A piezo disc turns water-based fragrance into mist in a small dashboard device. We need the piece that holds the disc by its rim and keeps liquid out of the surrounding electronics, yet leaves its centre free to vibrate at 108 kHz by 3 µm.

Measure from the disc's axis and the floor of its pocket, with Z towards the dry side.

- Disc: 16 mm across, 0.7 mm thick, mesh in its 7.7 mm centre.
- Pocket: 18.7 mm across, with a lobe 5.2 mm wide running down from the axis to a round end 12 mm below it. A cover closes it to 2.6 mm deep.
- Drain: 1.3 mm, passing straight through the pocket's floor 9.4 mm below the axis. The cover has no hole there, only a groove 1.3 mm wide and 0.9 mm deep in the face that presses on our piece, running down from the cover's central opening to the drain. Drain and groove must stay in the sealed zone.
- Two leads of 0.6 mm, side by side, leave the disc's dry face at 145° anticlockwise from the right.

The cover can press with about 30 N. Expect 85 °C. We build 100,000 a year.

Silicone is soft enough to let the disc swing and keeps its spring at 85 °C. It is pressed as one ring with an inner groove, then stretched over the disc.

The lips cover the rim down to an 11.5 mm opening, so 2.25 mm of disc is held and the mesh stays well clear. Outside, the ring is 18.5 mm, with a lobe for the drain.

Flat lips squeezed over their whole face would need far more than 30 N. Each lip therefore has a bead 0.8 mm wide and 0.4 mm high, and only the bead is compressed. Free thickness is 0.7 + 2 x 1.2 = 3.1 mm against 2.6 mm of room, so each side gives 0.25 mm.

The bead runs round opening and drain in one loop, on both faces, so the two share one sealed zone. A slot 1.8 mm wide in the dry lip lets the leads out, outside the bead.

The part in FreeCAD (millimetres):

```python
"""Disc seal. Wraps the disc's rim; z = 0 is the disc's wet side. On both faces one bead runs round the opening and the drain."""

import math

import FreeCAD as App
import Part
from FreeCAD import Vector

DRAIN_R = 9.4
DRAIN_D = 1.3
LOBE_W = 5
DISC_D = 16
DISC_T = 0.7
SEAL_D = 18.5
SEAL_BORE = 11.5
SEAL_LIP = 1.2
SEAL_BEAD_W, SEAL_BEAD_H = 0.8, 0.4  # only a bead on each lip is squeezed, with about 30 N
LEAD_ANGLE, LEAD_SLOT, LEAD_R = 145, 1.8, 7.6  # where the disc's leads leave it, outside the bead


def keyhole(diameter, lobe_width, z, height):
    """A circle round the disc's axis, with a lobe that reaches down round the drain."""
    r, x = diameter / 2, lobe_width / 2
    y = -math.sqrt(r**2 - x**2)  # where the lobe leaves the circle
    right, left = Vector(x, y, z), Vector(-x, y, z)
    end_left, end_right = Vector(-x, -DRAIN_R, z), Vector(x, -DRAIN_R, z)
    outline = Part.Wire([
        Part.Arc(right, Vector(0, r, z), left).toShape(),
        Part.LineSegment(left, end_left).toShape(),
        Part.Arc(end_left, Vector(0, -DRAIN_R - x, z), end_right).toShape(),
        Part.LineSegment(end_right, right).toShape(),
    ])
    return Part.Face(outline).extrude(Vector(0, 0, height))


lip = SEAL_LIP - SEAL_BEAD_H
height = DISC_T + 2 * lip
seal = keyhole(SEAL_D, LOBE_W, -lip, height)
seal = seal.cut(Part.makeCylinder(SEAL_BORE / 2, height, Vector(0, 0, -lip)))
seal = seal.cut(Part.makeCylinder(DRAIN_D / 2, height, Vector(0, -DRAIN_R, -lip)))

for z in (-SEAL_LIP, DISC_T + lip):
    bead = keyhole(SEAL_BORE + 2 * SEAL_BEAD_W, DRAIN_D + 0.2 + 2 * SEAL_BEAD_W, z, SEAL_BEAD_H)
    bead = bead.cut(keyhole(SEAL_BORE, DRAIN_D + 0.2, z, SEAL_BEAD_H))
    seal = seal.fuse(bead)
seal = seal.removeSplitter()

seal = seal.cut(Part.makeCylinder(DISC_D / 2, DISC_T))
leads = Part.makeBox(3, LEAD_SLOT, SEAL_LIP, Vector(LEAD_R - 0.4, -LEAD_SLOT / 2, DISC_T))
seal = seal.cut(leads.rotated(Vector(0, 0, 0), Vector(0, 0, 1), LEAD_ANGLE))

result = seal.removeSplitter()
Part.show(result)
```
